Closure for the petrol tank of a spraying drone, opened by hand at every refill, often in gloves.

- The neck is polyethylene with an outside thread M60 x 3, which runs from 2 to 16 mm below its lip. The lip is a narrow ring round a 42 mm bore.
- A loose sponge ring, 60 mm across and 4 mm thick, seals on the lip. It should be squeezed by 1.2 mm and must stay in the closure when that comes off.
- A two-way breather valve snaps into an 8 mm hole in a 4 mm wall.
- The tank sees only a few hundredths of a bar.
- Two-stroke petrol, sun and vibration.
- Just 50 a year.

Fifty a year won't pay for an injection mould, so I turn it from HDPE bar, which bears petrol and matches the neck.

The cap is 74 mm across and 20 mm high, with a 16 mm deep inside and a 4 mm top that suits the valve. The M60 x 3 thread takes the first 10 mm, a little over three turns. Behind it a relief, 61 mm in diameter and 6 mm deep, gives the thread tool somewhere to run out. The sponge ring sits in it, held back by the thread. With the ring squeezed to 2.8 mm, nearly the whole thread is engaged on the neck.

For wet gloves, sixteen flutes are plunged into the rim on the mill, 2 mm deep and 13 mm down from the top. The 8 mm valve hole is in the centre.

CAD program (build123d, mm):

```python
"""Fuel cap."""

from build123d import *

FUEL_NECK = (60, 42)
CAP_WALL = 7
CAP_H = 20
CAP_DEPTH = 16
CAP_RELIEF = (0.5, 6)
CAP_VENT = 8
CAP_FLUTES = 16
CAP_FLUTE_D = 8
CAP_FLUTE_H = 13
CAP_THREAD = CAP_DEPTH - CAP_RELIEF[1]


def half_section(points, plane=Plane.XZ):
    """The face to revolve, from (radius, height) corners."""
    return plane * Face(Wire.make_polygon([(r, z, 0) for r, z in points]))


size = FUEL_NECK

thread = size[0] / 2
r, relief = thread + CAP_WALL, thread + CAP_RELIEF[0]
with BuildPart() as cap:
    revolve(half_section([(0, CAP_H), (r - 2, CAP_H), (r, CAP_H - 2), (r, 0), (thread, 0), (thread, CAP_THREAD), (relief, CAP_THREAD),
                          (relief, CAP_DEPTH), (0, CAP_DEPTH)]), Axis.Z)
    Hole(CAP_VENT / 2)
    with BuildSketch(Plane.XY.offset(CAP_H)):
        with PolarLocations(r + CAP_FLUTE_D / 4, CAP_FLUTES):
            Circle(CAP_FLUTE_D / 2)
    extrude(amount=-CAP_FLUTE_H, mode=Mode.SUBTRACT)

result = cap.part
```
